A duct has to be held round an underwater thruster's propeller by a part that sits on the motor pod's nose and disturbs the water little. From the nose's shoulder, where the pod's cone has an 87 mm diameter and widens forward at 32° to the axis, a boss of 41.9 mm reaches 20 mm aft, with six M4 threads round it on a 26 mm radius. The propeller's 60 mm hub turns 22 mm aft of the shoulder. The duct's bore is 284 mm, and three M5 screws come in through its wall, 120° apart, 7.5 mm aft of the shoulder, each midway between two of the evenly spaced M4 threads. Up to 930 N passes along the axis between pod and duct, with 24 N m of torque. Sea water; 24 a year.

Three struts are the fewest that hold a ring centred. They are milled in one piece with their hub from 6061-T6 plate, then tumbled, anodised and painted.

Each strut is 10 mm wide across the flow and 15 mm deep along the axis, where the load is. One M5 screw at the tip cannot hold a bending moment, so I count the strut as a cantilever from the hub: 310 N x 103 mm over 375 mm³ gives 85 MPa. The torque adds about 23 MPa. Yield is 276. Blends of 6 mm join struts and hub.

The hub carries on the pod's cone down to 62 mm, so water passes smoothly from the pod to the propeller's hub. A 42 mm bore centres it on the boss. Six M4 screws go in from the aft face, with their heads sunk 4.5 mm, and the propeller's hub then hides them.

CAD program (CadQuery, mm):

```python
"""Duct spider. z runs forward along the propeller's axis; the nose's shoulder is at z = 114."""

import math
import cadquery as cq

DUCT_R = 156
DUCT_BORE = 142
STRUT_W, STRUT_Z, STRUT_BLEND = 10, (99, 114), 6
CONE_R = 31
CONE = 32
SPIDER_BORE, SPIDER_BOLT_R = 42, 26
NOSE_Z = (94, 153)

THIRDS = (0, 120, 240)
PITCH = {4: 0.7, 5: 0.8}
CLEARANCE = {4: 4.5, 5: 5.5}
COUNTERBORE = {4: 8, 5: 11}

SPIDER_SCREW_D, SPIDER_SCREW_RECESS = 4, 4.5
STRUT_MIDDLE = sum(STRUT_Z) / 2
DUCT_SCREW_D, DUCT_SCREW_LENGTH, DUCT_SCREW_RECESS = 5, 25, 0.3


def cone_radius(z):
    return CONE_R + (z - NOSE_Z[0]) * math.tan(math.radians(CONE))


def polar(r, degrees):
    a = math.radians(degrees)
    return r * math.cos(a), r * math.sin(a)


def turned(x, y, degrees):
    return polar(math.hypot(x, y), math.degrees(math.atan2(y, x)) + degrees)


def spider_section(z, reach):
    """The hub and the three struts that blend into it, at a height."""
    r, half = cone_radius(z), STRUT_W / 2
    # centre of the blend between hub and strut
    v = half + STRUT_BLEND
    u = math.sqrt((r + STRUT_BLEND) ** 2 - v**2)
    phi = math.degrees(math.atan2(v, u))
    dx, dy = polar(STRUT_BLEND, 225 + phi / 2)
    mid = (u + dx, v + dy)

    section = cq.Workplane("XY", origin=(0, 0, z)).moveTo(*polar(r, -phi))
    for a in THIRDS:
        section = (
            section.threePointArc(turned(mid[0], -mid[1], a), turned(u, -half, a))
            .lineTo(*turned(reach + 1, -half, a))
            .lineTo(*turned(reach + 1, half, a))
            .lineTo(*turned(u, half, a))
            .threePointArc(turned(*mid, a), polar(r, a + phi))
            .threePointArc(polar(r, a + 60), polar(r, a + 120 - phi))
        )
    return section.close().val()


reach = DUCT_BORE
height = STRUT_Z[1] - NOSE_Z[0]

hub = (
    cq.Workplane("XZ")
    .polyline([
        (0, NOSE_Z[0]),
        (CONE_R, NOSE_Z[0]),
        (cone_radius(STRUT_Z[0]), STRUT_Z[0]),
        (0, STRUT_Z[0]),
    ])
    .close()
    .revolve(360, (0, 0, 0), (0, 1, 0))
)
base = cq.Workplane("XY", origin=(0, 0, NOSE_Z[0]))

struts = (
    cq.Workplane(obj=cq.Solid.makeLoft([spider_section(z, reach) for z in STRUT_Z], True))
    .union(hub)
    .intersect(base.circle(reach - 0.05).extrude(height))
    .cut(cq.Workplane("XY", origin=(0, 0, NOSE_Z[0])).circle(SPIDER_BORE / 2).extrude(height))
)

# spider screws, their heads sunk into the rear face
rear = cq.Workplane(cq.Plane((0, 0, NOSE_Z[0]), (1, 0, 0), (0, 0, -1)))
struts = (
    struts.copyWorkplane(rear)
    .polarArray(SPIDER_BOLT_R, 30, 360, 6)
    .cboreHole(CLEARANCE[SPIDER_SCREW_D], COUNTERBORE[SPIDER_SCREW_D], SPIDER_SCREW_RECESS)
)

# tapped holes in the struts' tips
grip = DUCT_R - DUCT_BORE - DUCT_SCREW_RECESS
depth = math.ceil(DUCT_SCREW_LENGTH - grip + 4 * PITCH[DUCT_SCREW_D])
tap = (
    cq.Workplane("YZ", origin=(DUCT_BORE, 0, STRUT_MIDDLE))
    .circle(DUCT_SCREW_D / 2)
    .extrude(-depth)
)
for a in THIRDS:
    struts = struts.cut(tap.rotate((0, 0, 0), (0, 0, 1), a))

result = struts
```
